An elevon servo of 6.1 N m at stall needs a mount inside a closed wing, square to the elevon's hinge line, where the skins are about 60 mm apart 120 mm ahead of that line and 42 mm apart at a 4 mm plywood spar whose front face is 30 mm ahead of it. The spar has a mortise for the mount, 3.2 mm wide and 8.5 mm high, level with the hinge line. The servo's output axis lies 90 mm ahead of the hinge line and level with it; its case, 40 × 20 mm, reaches from 10 mm ahead of that axis to 30 mm behind, and its flange has four holes for M3 screws 14 mm ahead and 34 mm behind, 5 mm above and below. It is fitted and changed from the outboard side only, a 3 mm lead to the wing tip passes 44 mm ahead of the hinge line, and twenty mounts are made a year.

With the wing closed, nobody can hold a nut behind this plate, so the threads have to be in it. That decides for metal: 3 mm of 6061-T6 gives an M3 screw six turns. The stall torque alone puts 6.1 N m / (4 × 24.5 mm) = 62 N on each screw, which is little for such a thread.

The plate is laser-cut to the skins' inner shape, so bonding along both edges spreads the servo's reaction into them. A tab 8 mm high enters the spar's mortise and holds the plate's height to 0.25 mm. It does not fix the angle: 0.2 mm of play over a depth of 3.5 mm lets the plate swing 3° either way, which is 5 mm at its front end. So the plate is held to the spar with a set square until its glue has set.

The window is 40.6 × 20.6 mm, 0.3 mm clear of the case all round. An 11 mm hole behind it holds a grommet, which keeps the tip's lead off the cut edge.

CAD program (FreeCAD, mm):

```python
"""Wing servo rib."""

import math
import FreeCAD as App
import Part
from FreeCAD import Vector

Z = Vector(0, 0, 1)
UPPER = 1
BOND = 0.1
WING = tuple((s, nose, tail, up, crest, 2, hollow, down, crest, 2, hollow) for s, nose, tail, crest, up, down, hollow in (
    (-240, 471, 1558, 860, 94, 64, 0.45),
    (0, 585, 1558, 920, 82, 55, 0.45),
    (140, 660, 1564, 972, 77, 52, 0.45),
    (280, 742, 1590, 1035, 71, 48, 0.45),
    (410, 823, 1644, 1100, 66, 44, 0.4),
    (745, 1078, 1786, 1310, 52, 35, 0.35),
    (1110, 1440, 1941, 1605, 34, 24, 0.3),
    (1450, 1832, 2086, 1920, 15, 12, 0.2),
    (1560, 1970, 2132, 2025, 9, 7.5, 0.2),
    (1630, 2085, 2162, 2112, 3.5, 3.5, 0.2),
))
PLY = 4
HINGE_SWEEP = 23
SURFACE_CHORD = 124
ELEVON_X, ELEVON_S = 1478, 322  # inner end of the hinge line: x, station
ELEVON = ((0, 21.5), (312, 21.5), (624, 19.5), (936, 17), (1248, 13))
ELEVON_HORN = 650  # along the hinge
SPAR_AHEAD = 26
HORN_T = 3
SERVO_RIB_T = 3
LINK = 90
ARM_FACE = 16.5
SERVO_HOLES = [(x, y) for x in (-14, 34) for y in (-5, 5)]  # standard servo, 48 x 10
WIRE_AHEAD = 44  # wing wiring runs this far ahead of the hinge line


def swept(angle):
    return Vector(math.sin(math.radians(angle)), math.cos(math.radians(angle)), 0)


def hinge_plane(x, station, length, rise):
    """Z runs outward along a hinge line, X to the trailing edge, and Y to the wing's underside."""
    out = swept(HINGE_SWEEP)
    start = Vector(x, station, rise[0])
    axis = out * length + Z * (rise[1] - rise[0])
    axis.normalize()
    aft = Vector(out.y, -out.x, 0) * SURFACE_CHORD - Z * (sum(rise) / 2)
    aft = aft - axis * aft.dot(axis)
    aft.normalize()
    return start, (aft, axis.cross(aft), axis)


def slopes(rows):
    rates = [[(v - u) / (b[0] - a[0]) for u, v in zip(a, b)] for a, b in zip(rows, rows[1:])]
    return [rates[0], *([2 * p * q / (p + q) if p * q > 0 else 0 for p, q in zip(a, b)] for a, b in zip(rates, rates[1:])), rates[-1]]


def blend(rows, s):
    """The row at s, on curves that pass through the given rows and never overshoot them."""
    k = min(max(sum(row[0] < s for row in rows) - 1, 0), len(rows) - 2)
    h = rows[k + 1][0] - rows[k][0]
    t = (s - rows[k][0]) / h
    wa, wp, wb, wq = (1 + 2 * t) * (1 - t) ** 2, t * (1 - t) ** 2 * h, t * t * (3 - 2 * t), t * t * (t - 1) * h
    return [wa * a + wp * p + wb * b + wq * q for a, b, p, q in zip(rows[k], rows[k + 1], *slopes(rows)[k:k + 2])][1:]


def height(rows, face, x, s):
    """The inner face of a skin above its parting; 0 outside its outline."""
    row = blend(rows, s)
    (nose, tail), (high, crest, full, hollow) = row[:2], row[2:6] if face == UPPER else row[6:]
    if not nose < x < tail:
        return 0.0
    if x > crest:
        t = (x - crest) / (tail - crest)
        return high * (1 - (1 + hollow) * t * t + hollow * t ** 3)
    draft, power = 0.002, 1 / min(full, 2)
    t = (crest - x) / (crest - nose)
    return high * ((1 - t ** max(full, 2) + draft) ** power - draft ** power) / ((1 + draft) ** power - draft ** power)


def level(rows, face, x, s, offset):
    """The height of the face that lies offset outside the inner one."""
    h, step = height(rows, face, x, s), 0.01
    return h + offset * math.hypot(1, (height(rows, face, x + step, s) - h) / step, (height(rows, face, x, s + step) - h) / step)


def steps(start, end, count):
    return [start + (end - start) * k / count for k in range(count + 1)]


def spline(points):
    curve = Part.BSplineCurve()
    curve.interpolate(points)
    return curve.toShape()


class Plate:
    """A flat plate of some thickness on a plane, inside a pair of skins."""

    def __init__(self, rows, origin, ways, thickness):
        self.rows, self.origin, self.ways, self.thickness = rows, origin, ways, thickness

    def edge(self, u, up):
        """The sketch's y at which the plate's upper (1) or lower (-1) edge comes within a glue line of the skin."""
        along_u, along_v, normal = self.ways
        face, found = up * (1 if along_v.z > 0 else -1), []
        for w in (0, self.thickness):
            base = self.origin + along_u * u + normal * w
            v = -base.z / along_v.z
            for _ in range(1 if abs(along_v.z) > 0.9999 else 4):
                p = base + along_v * v
                v = (face * max(level(self.rows, face, p.x, p.y, -BOND), 0) - base.z) / along_v.z
            found.append(up * v)
        return up * min(found)

    def edge_points(self, start, end):
        """Points along the upper and the lower edge."""
        count = max(20, round((end - start) / 9))
        us = [start + (end - start) * (0.25 * t + 0.75 * (1 - math.cos(math.pi * t)) / 2) for t in steps(0, 1, count)]
        return [[Vector(u, self.edge(u, up), 0) for u in us] for up in (1, -1)]


RIB_WAY_D = 11


def hole(diameter, x, y):
    return Part.makeCylinder(diameter / 2, SERVO_RIB_T, Vector(x, y, 0))


def servo_window(x, diameter=3.4):
    """The cut-out and holes of a standard servo."""
    window = Part.makeBox(40.6, 20.6, SERVO_RIB_T, Vector(x - 10.3, -10.3, 0))
    window = window.makeFillet(1, [e for e in window.Edges if e.BoundBox.ZLength > SERVO_RIB_T / 2])
    return [window] + [hole(diameter, x + dx, dy) for dx, dy in SERVO_HOLES]


SERVO_RIB_W = ELEVON_HORN + HORN_T - ARM_FACE  # face on which the servo's lugs lie
start, ways = hinge_plane(ELEVON_X, ELEVON_S, ELEVON[-1][0], (4.2, 1.8))
rib = Plate(WING, start + ways[2] * (SERVO_RIB_W - SERVO_RIB_T), ways, SERVO_RIB_T)

face, tab = -SPAR_AHEAD - PLY - 1.5, -SPAR_AHEAD - 0.5
top, low = rib.edge_points(-LINK - 30, face)
front = Part.makePolygon([
    low[-1],
    Vector(face, -4, 0),
    Vector(tab, -4, 0),
    Vector(tab, 4, 0),
    Vector(face, 4, 0),
    top[-1],
])
outline = Part.Wire([spline(low), *front.Edges, spline(top[::-1]), Part.makeLine(top[0], low[0])])
plate = Part.Face(outline).extrude(Vector(0, 0, SERVO_RIB_T))

result = plate.cut(servo_window(-LINK, 3) + [hole(RIB_WAY_D, -WIRE_AHEAD, 0)])
Part.show(result)
```
